At the outer end of a furnace's turning shaft, this part passes 665 A at 35 kHz from an earthed copper conductor to a power lead, and joins their cooling water at 3 bar to two hose stubs; 40 are needed a year. From the conductor's end face (z = 0) and the shaft's axis, a water-carrying pole of 10 mm stands 4 mm proud at x −14, with M5 threads at x −14, y ±12; the lead's 10 mm tube leaves toward +x at y 20, z 7, and the 10 mm stubs point outward at x ±14, y 0. From x −4.7 toward +x, an insulating plate of 54 mm diameter about the axis lies flush with the conductor's face. A live block fills x 6 to 22, y −32 to 7, z 0 to 14 and needs at least 3 mm of air, all within a radius of 44 mm, and the part must come off so that the live pole can be serviced.

The part has to reach over the live block, so it's a bridge milled from copper: a 12 mm plate on two legs, 30 mm high in all. Its underside lies at z 18, 4 mm above the live block, and the second leg starts at y 12, 5 mm clear of it.

The first leg stands on the conductor's face with a foot of 16 × 38 mm. Two M5 screws press it down, and the current passes through that face. Because the joint is screwed, the part comes off; an O-ring in a 13 mm recess round the pole seals the water.

The second leg stands over the insulating plate, so it ends at z 0.5. If it ended at z 0 too, a plate that stands slightly proud would tip the part, and the foot would bear on one edge only. The gap of 0.5 mm leaves 1.45 mm of copper under the tube's socket.

Water from the pole runs straight through the first leg to its stub. Water from the other stub must turn to the tube at y 20, so drilled ways of 5.5 mm meet inside the plate and second leg. Their open ends get 7 mm plugs. Stubs, tube and plugs are silver-brazed into sockets; those of stubs and tube are 4 mm deep.

The model, in build123d:

```python
"""Earthed terminal. Carries both stubs: the water goes by the second leg to the tail, which is the lead's tube, and comes back from the conductor straight through the first.

The first leg, at -x, is screwed onto the earthed conductor, and passes the current through its foot."""

from math import radians, tan
from build123d import *

UP = (0, 0, 1)
RIGHT = (1, 0, 0)
BACK = (0, 1, 0)
SIDES = (-1, 1)
CUT = Mode.SUBTRACT
CLEAR = {3: 3.4, 4: 4.5, 5: 5.5, 6: 6.6, 8: 9}
COUNTERBORE = {4: 8, 5: 10, 6: 11, 8: 14}
DRILL_POINT = 140
BRAZE_PLAY = 0.1
HUB_D = 106
TERMINAL_BOX = (13, 2.7)
TERMINAL_FOOT = 19
TERMINAL_SCREW_Y = 12
TERMINAL_SINK = 5
POLE_Y = 14
CONDUCTOR_D = 10
TERMINAL_S = 242
TERMINAL_L = 14
TAIL_Z = 20
WATER_BORE = 6
TAIL_S, BRIDGE_S, BRIDGE_END, BRIDGE_WAY_S, BRIDGE_R = TERMINAL_S + TERMINAL_L / 2, 260, 272, 264.5, 4  # the earthed terminal reaches over the live one
TERMINAL_W, TERMINAL_TOP, TERMINAL_SOCKET, TAIL_SOCKET, TERMINAL_WAY, TERMINAL_PLUG = 16, 32, 4, 4, 5.5, (7, 5)
BRIDGE = (2 * POLE_Y + TERMINAL_W, TERMINAL_TOP + TERMINAL_FOOT)
BRIDGE_AT = (0, (TERMINAL_TOP - TERMINAL_FOOT) / 2)
LEG_GAP = 0.5  # keeps the second leg off the insulating plate, so that the foot bears on its whole face


def at(point, z=UP, x=None):
    """A place with its z along a direction."""
    return Location(Plane(origin=point, z_dir=z, x_dir=x or (BACK if abs(Vector(z).X) > 0.999 else RIGHT)))


def block(xs, ys, zs, mode=Mode.ADD):
    with Locations((sum(xs) / 2, sum(ys) / 2, sum(zs) / 2)):
        Box(abs(xs[1] - xs[0]), abs(ys[1] - ys[0]), abs(zs[1] - zs[0]), mode=mode)


def raised(sketch, z0, z1, on=None, mode=Mode.ADD):
    """Extrudes a sketch from z0 to z1 of a place."""
    plane = Plane(on or Location()).offset(z0)
    extrude(plane * sketch, amount=z1 - z0, dir=plane.z_dir, mode=mode)


def boss(d, z0, z1, points=((0, 0),), on=None, mode=Mode.ADD):
    with BuildSketch() as s:
        with Locations(*points):
            Circle(d / 2)
    raised(s.sketch, z0, z1, on, mode)


def holes(d, z0, z1, points=((0, 0),), on=None):
    boss(d, z0, z1, points, on, CUT)


def pad(size, z0, z1, points=((0, 0),), r=0, on=None, mode=Mode.ADD):
    with BuildSketch() as s:
        with Locations(*points):
            RectangleRounded(*size, r) if r else Rectangle(*size)
    raised(s.sketch, z0, z1, on, mode)


def outline(points):
    """A polygon; a third number rounds that corner."""
    with BuildSketch() as s:
        Polygon(*[p[:2] for p in points], align=None)
        for p in points:
            if len(p) > 2:
                fillet(s.vertices().sort_by_distance((*p[:2], 0))[0], p[2])
    return s.sketch


def turned(profile, on=None, mode=Mode.ADD):
    """Revolves a profile of (radius, z) about the z of a place."""
    on = on or Location()
    revolve(on * (Plane.XZ * outline(profile)), Axis(on), mode=mode)


def point_of(d):
    return d / 2 / tan(radians(DRILL_POINT / 2))


def blind_holes(d, depth, points=((0, 0),), on=None):
    """Drilled down from z = 0 of a place; the drill's point lies beyond the depth."""
    for xy in points:
        turned([(0, -depth - point_of(d)), (d / 2, -depth), (d / 2, 0), (0, 0)], (on or Location()) * Pos(*xy), CUT)


POLES = [(k * POLE_Y, 0) for k in SIDES]
TERMINAL_SCREWS = [(-POLE_Y, k * TERMINAL_SCREW_Y) for k in SIDES]
POLE_HOLE = CONDUCTOR_D + BRAZE_PLAY


def tail_socket(face):
    blind_holes(WATER_BORE, (TERMINAL_W + WATER_BORE) / 2, on=face)
    holes(POLE_HOLE, -TAIL_SOCKET, 0, on=face)


def plugged_way(face, depth):
    blind_holes(TERMINAL_WAY, depth, on=face)
    holes(TERMINAL_PLUG[0] + BRAZE_PLAY, -TERMINAL_PLUG[1], 0, on=face)


BRIDGE_PLUGS = [at((POLE_Y, TERMINAL_TOP, BRIDGE_WAY_S - TERMINAL_S), BACK), Pos(POLE_Y, TAIL_Z, BRIDGE_END - TERMINAL_S)]

under, top = BRIDGE_S - TERMINAL_S, BRIDGE_END - TERMINAL_S
inner, half = POLE_Y - TERMINAL_W / 2, TERMINAL_W / 2
with BuildPart() as p:
    pad(BRIDGE, 0, top, [BRIDGE_AT], BRIDGE_R)
    block((-inner, inner), (-HUB_D, HUB_D), (0, under), CUT)
    block((0, HUB_D), (-HUB_D, TAIL_Z - half), (0, under), CUT)
    block((-HUB_D, 0), (TERMINAL_FOOT, HUB_D), (0, under), CUT)
    block((0, HUB_D), (-HUB_D, HUB_D), (0, LEG_GAP), CUT)
    holes(WATER_BORE, 0, top, POLES[:1])
    holes(POLE_HOLE, 0, TERMINAL_SOCKET, POLES[:1])
    holes(TERMINAL_BOX[0], 0, TERMINAL_BOX[1], POLES[:1])
    holes(CLEAR[5], 0, top, TERMINAL_SCREWS)
    holes(COUNTERBORE[5], top - TERMINAL_SINK, top, TERMINAL_SCREWS)
    holes(POLE_HOLE, top - TERMINAL_SOCKET, top, POLES)
    tail_socket(at((BRIDGE[0] / 2, TAIL_Z, TAIL_S - TERMINAL_S), RIGHT))
    for face, depth in zip(BRIDGE_PLUGS, (TERMINAL_TOP, BRIDGE_END - TAIL_S)):
        plugged_way(face, depth)
    blind_holes(WATER_BORE, BRIDGE_END - BRIDGE_WAY_S + 1.5, POLES[1:], Pos(0, 0, top))

result = p.part
```
